A belt-drive motor hangs on a machine by this part, which also lets the fitter tighten the belt by at least 2.5 mm. With the shaft's axis as datum, the motor has a 90 mm square flange, an 80 h7 pilot 5 high, and M6 x 20 bolts that come through its 10 mm flange on a 100 circle at 45 degrees; the machine has four M8 bolts on 109 across by 50 up; two M5 x 25 screws, entering from above, push on the shanks of the upper M8 bolts; and in front of the flange face a 38 mm pulley hub starts at 10 and a 51 mm pulley rim at 16.2. The belt pulls down with up to 490 N, the space is 140 wide, the whole unit must stay light, and 5,000 a year are wanted.

What sets the thickness is the M5 thread that runs down inside the plate to each upper clamp hole. At 14 mm it has 4.5 of metal on either side, and the turning pulley rim still clears the face by 2.2.

The clamp holes are 11 for M8 bolts, which gives 3 mm of travel. The two screws share the belt's 490 N, 245 each, and the clamped joint holds the setting. At 125 long, only 2.5 mm is left outside each hole, so the bolts must be tight before the axis runs.

I mill it from 6061-T6 flat bar; steel would weigh nearly three times as much. An 80.03 recess centres the motor. It is 11.5 deep, more than the pilot needs, which takes out another 39 g. A 60 mm opening passes the pulley's hub. The four M6 holes are tapped right through, and the bolts use 10 mm of thread.

CAD program (build123d, mm):

```python
"""Plate."""

import math
from build123d import *

SQUARE = 90
PILOT_D = 80
BOLT_CIRCLE = 100
BOLT_D = 6
PLATE_L, PLATE_T, PLATE_CORNER, PLATE_OPENING, PLATE_EDGE, BOLT_SINK_D = 125, 14, 5, 60, 0.3, 6.6
PLATE_RECESS, PLATE_PLAY = 11.5, 0.03
CLAMP_HOLE, CLAMP_PITCH = 11, (109, 50)
TENSION_D = 5
DOWN = (Align.CENTER, Align.CENTER, Align.MAX)


def polar(radius, degrees):
    return radius * math.cos(math.radians(degrees)), radius * math.sin(math.radians(degrees))


def ring_of(diameter, count, first=0):
    return [polar(diameter / 2, first + 360 * k / count) for k in range(count)]


BOLTS = ring_of(BOLT_CIRCLE, 4, 45)
TENSION_XS = (-CLAMP_PITCH[0] / 2, CLAMP_PITCH[0] / 2)

with BuildPart() as plate:
    with BuildSketch() as outline:
        Rectangle(PLATE_L, SQUARE)
        chamfer(outline.vertices().group_by(Axis.Y)[0], PLATE_CORNER)
    extrude(amount=PLATE_T)
    with Locations(Plane.YX):
        CounterBoreHole(PLATE_OPENING / 2, (PILOT_D + PLATE_PLAY) / 2, PLATE_RECESS)
    with GridLocations(*CLAMP_PITCH, 2, 2):
        Hole(CLAMP_HOLE / 2)
    chamfer(plate.edges().group_by(Axis.Z)[0] + plate.edges().group_by(Axis.Z)[-1], PLATE_EDGE)
    with Locations(*[(x, y, PLATE_T) for x, y in BOLTS]):
        CounterSinkHole(BOLT_D / 2, BOLT_SINK_D / 2, counter_sink_angle=90)
    # Each tension screw reaches into a clamp hole, to bear on the machine's bolt
    with Locations(*[Plane((x, SQUARE / 2, PLATE_T / 2), z_dir=(0, 1, 0)) for x in TENSION_XS]):
        Cylinder(TENSION_D / 2, (SQUARE - CLAMP_PITCH[1]) / 2, align=DOWN, mode=Mode.SUBTRACT)

result = plate.part
```
